Fixed to the rear shaft end of a rotary air drive, this lever strikes a soft buffer at each end of a 90° swing, three times a second on each side. Heights count from the rear face of a fixed ring with a 22 mm bore: the shaft's 6 mm square runs from 1 mm below that face to 3.5 mm above it and has an M3 thread in its end, and the buffers, 4.5 mm across, meet the lever at 23 mm radius and 4.7 mm height, 2.7 mm from its mid-plane. The stop blocks begin 11.7 mm from the axis and reach 9.5 mm high, each impact reaches 160 N, and 8,000 levers are needed a year.

A square socket, a low arm and a raised head in one small steel piece would take several milling set-ups. Metal injection moulding forms them together. The 42CrMo4 is then tapped, hardened to 34 HRC and nickel-plated.

- The arm is 5.4 mm wide, as the buffers' positions ask, and thins from 4.5 mm at the hub to 3.4 at the head. It passes 0.5 mm above the ring. At the hub it sees 160 × 13.5 / (4.5 × 5.4² / 6) = about 100 MPa.
- The head spans radius 20 to 26 mm and is 6.7 mm tall, so it covers the buffer's whole face. Fillets lead the arm up into it.
- The hub is 19 mm across, inside both the ring's bore and the blocks.
- The socket is 6.1 mm square and 4.5 mm deep, and its floor rests on the shaft's end under the end screw. An M3 set screw through the hub takes up the 0.1 mm of play that impacts would hammer.

The model, in FreeCAD:

```python
"""Stop lever. Hardened and tempered.

Z = 0 is the hub's underside, 1 mm below the ring's rear face.
Only LEVER_Z and SHAFT_END count from the drive's housing joint, 29 mm below that face.
"""

import FreeCAD as App
import Part
from FreeCAD import Vector
from math import atan2, cos, pi, radians, sin, sqrt, tan

CHAMFER = 0.3
SQUARE_AF = 6
SHAFT_END = 32.5
MOULD_DRAFT = 0.5
LEVER_Z, LEVER_HUB_D, LEVER_HUB_T, LEVER_W = 28, 19, 6, 5.4
ARM_Z, ARM_T, ARM_ROUND, SQUARE_PLAY = 1.5, 3.4, 2, 0.1
SET_SCREW_Z = 2.5
HEAD_L, HEAD_TO, HEAD_ROUND, HEAD_EDGE = 6, 8.2, 2.4, 0.7
STOP_R = 23
CLEAR = {3: 3.4, 4: 4.3}


def slope(angle):
    return tan(radians(angle))


def arc(x, y, z, radius, start, end):
    """A level arc about (x, y, z), between two angles in radians."""
    points = [Vector(x + radius * cos(a), y + radius * sin(a), z) for a in (start, (start + end) / 2, end)]
    return Part.Arc(*points).toShape()


def line(before, after):
    """The straight edge from the end of one arc to the start of the next."""
    return Part.makeLine(before.Vertexes[-1].Point, after.Vertexes[0].Point)


def plan(z, inset):
    """The outline of hub and arm at height z, drawn in by inset."""
    r, head_out = LEVER_HUB_D / 2, STOP_R + HEAD_L / 2
    # centres of the rounds between hub and arm, and of those at the arm's end
    root_y = LEVER_W / 2 + ARM_ROUND
    root_x = sqrt((r + ARM_ROUND) ** 2 - root_y ** 2)
    end_x, end_y = head_out - HEAD_EDGE, LEVER_W / 2 - HEAD_EDGE
    angle = atan2(root_y, root_x)

    hub = arc(0, 0, z, r - inset, angle, 2 * pi - angle)
    root_1 = arc(root_x, -root_y, z, ARM_ROUND + inset, pi - angle, pi / 2)
    end_1 = arc(end_x, -end_y, z, HEAD_EDGE - inset, -pi / 2, 0)
    end_2 = arc(end_x, end_y, z, HEAD_EDGE - inset, 0, pi / 2)
    root_2 = arc(root_x, root_y, z, ARM_ROUND + inset, -pi / 2, angle - pi)
    return Part.Wire([hub, root_1, line(root_1, end_1), end_1, line(end_1, end_2),
                      end_2, line(end_2, root_2), root_2])


def lever_body():
    """The lever before its thread; the arm points along X, and runs up into the head that strikes the buffers."""
    r, head_in, head_out = LEVER_HUB_D / 2, STOP_R - HEAD_L / 2, STOP_R + HEAD_L / 2
    lever = Part.makeLoft([plan(ARM_Z, 0), plan(ARM_Z + HEAD_TO, HEAD_TO * slope(MOULD_DRAFT))], True, True)

    corners = [(head_out + CHAMFER, HEAD_TO, HEAD_ROUND), (head_in, HEAD_TO, HEAD_ROUND / 2),
               (head_in - CHAMFER, ARM_Z + ARM_T, ARM_ROUND), (r + ARM_ROUND, LEVER_HUB_T, ARM_ROUND)]
    outline = [(-2 * r, 0), (head_out + CHAMFER, 0), *[corner[:2] for corner in corners],
               (-2 * r, LEVER_HUB_T), (-2 * r, 0)]
    wire = Part.makePolygon([Vector(x, -LEVER_HUB_D, z) for x, z in outline])
    side = Part.Face(wire).extrude(Vector(0, 2 * LEVER_HUB_D, 0))
    for x, z, radius in corners:
        corner = Vector(x, 0, z)
        edge = min(side.Edges, key=lambda e: e.CenterOfMass.distanceToPoint(corner))
        side = side.makeFillet(radius, [edge])
    lever = lever.common(side)

    upper = [e for e in lever.Edges if e.BoundBox.ZMin > ARM_Z + 1]
    lever = lever.makeFillet(CHAMFER, [e for e in upper if abs(e.CenterOfMass.y) > 1
                                       or not 0 < e.CenterOfMass.x < head_out - 1])

    # the hub runs on below the arm
    lever = lever.fuse(Part.makeCone(r - ARM_Z * slope(MOULD_DRAFT), r, ARM_Z)).removeSplitter()

    # socket for the square
    width, depth = SQUARE_AF + SQUARE_PLAY, SHAFT_END - LEVER_Z
    socket = Part.makeBox(width, width, depth, Vector(-width / 2, -width / 2, 0))
    socket = socket.makeFillet(CHAMFER, [e for e in socket.Edges if e.BoundBox.ZLength > depth / 2])
    lever = lever.cut(socket)
    rim = [e for e in lever.Edges if e.BoundBox.ZMax < 0.01 and e.Length < LEVER_HUB_D]
    lever = lever.makeChamfer(CHAMFER, rim)
    return lever.cut(Part.makeCylinder(CLEAR[3] / 2, HEAD_TO))


SET_SCREW = Vector(-SQUARE_AF / 2, 0, SET_SCREW_Z)

lever = lever_body()
lever = lever.cut(Part.makeCylinder(3 / 2, LEVER_HUB_D / 2, SET_SCREW, Vector(-1, 0, 0)))

result = lever
Part.show(result)
```
